Inside each small arm joint a motor drives a strain wave gear through a hollow shaft. Please design that shaft. Distances run back from the front end of the gear's wave generator.

- 0 to 12 mm: wave generator, bore 24 mm with a flat 11.03 mm from the axis, bonded on.
- 21 to 28 and 57 to 64 mm: bearings 6805, bore 25 mm.
- 30 to 52 mm: magnet ring, bore 30 mm, bonded on.
- 69 to 80 mm: brake disc, same bore and flat as the wave generator, bonded on.
- 85 to 90 mm: encoder ring, bore 24 mm, bonded on.

A fixed-length cable tube, 15 mm across, runs right through and turns at a different speed. Peak torque is 1.8 N·m at up to 1,870 rpm, in oil. The front bearing and the wave generator go on from the front, all else from the rear except the magnets, which also go on from the front. Eight a year.

Torque is tiny, so fits and order of assembly shape this shaft. 42CrMo4 gives firm bearing seats, expands with the bearings, and is safe from rust in oil.

The 17 mm bore leaves 1 mm round the cable tube. Outside, the diameters step up from both ends toward the middle, so every part slides over smaller ones to its place. The ends are 23.96 mm and the bearing seats 25.01 mm, a light press. Shoulders of 28 mm stop the bearings at 28 and 57 mm. The magnets' seat is 29.96 mm, which leaves room for adhesive, and a 33 mm collar behind it sets their place.

One flat at each end, 11 mm from the axis, drives the wave generator and the brake disc. A keyway would cut deeper into a wall that is only 3.5 mm thick; the flat leaves 2.5 mm. The shaft is drilled through, turned from both ends, and then the flats are milled.

CAD program (CadQuery, mm):

```python
"""Small rotor shaft."""

import cadquery as cq

WAVE_W = 12
MOTOR_SHAFT_R = 15
MOTOR_Z = (-52, -30)
BOND_GAP = 0.02
BEARING_BORE = 12.5
BEARING_W = 7
BEARING_Z = (-28, -64)
SHAFT_FLAT, SHAFT_TAIL, WAVE_Z = 11, (-90, -69), -12  # flats drive the brake disc and the wave generator
SHAFT_END_R = 12
SHAFT_BORE = 8.5
C = 0.5  # edge break and lead-in

end, journal, tip, (back, face) = SHAFT_END_R - 0.02, BEARING_BORE + 0.005, WAVE_Z + WAVE_W, MOTOR_Z
motor_r = MOTOR_SHAFT_R - BOND_GAP
seat_low, seat_high = BEARING_Z[1] - 4, BEARING_Z[1] + BEARING_W

shaft_section = [
    (SHAFT_BORE, SHAFT_TAIL[0] + C), (SHAFT_BORE + C, SHAFT_TAIL[0]),
    (end - C, SHAFT_TAIL[0]), (end, SHAFT_TAIL[0] + C),
    (end, seat_low),
    (journal - 0.25, seat_low), (journal, seat_low + 0.25),
    (journal, seat_high),
    (14 - 0.3, seat_high), (14, seat_high + 0.3),
    (14, back - 2),
    (16.5 - C, back - 2), (16.5, back - 2 + C),
    (16.5, back - C), (16.5 - C, back),
    (motor_r, back),
    (motor_r, face - C), (motor_r - C, face),
    (14, face),
    (14, BEARING_Z[0] - 0.3), (14 - 0.3, BEARING_Z[0]),
    (journal, BEARING_Z[0]),
    (journal, WAVE_Z - 0.25), (journal - 0.25, WAVE_Z),
    (end, WAVE_Z),
    (end, tip - C), (end - C, tip),
    (SHAFT_BORE + C, tip), (SHAFT_BORE, tip - C),
]

result = cq.Workplane("XZ").polyline(shaft_section).close().revolve(360, (0, 0), (0, 1))

for low, high in [SHAFT_TAIL, (WAVE_Z, tip)]:
    flat = (
        cq.Workplane("XY", origin=(SHAFT_FLAT, 0, low))
        .box(SHAFT_END_R, 2 * SHAFT_END_R, high - low, centered=(False, True, False))
    )
    result = result.cut(flat)
```
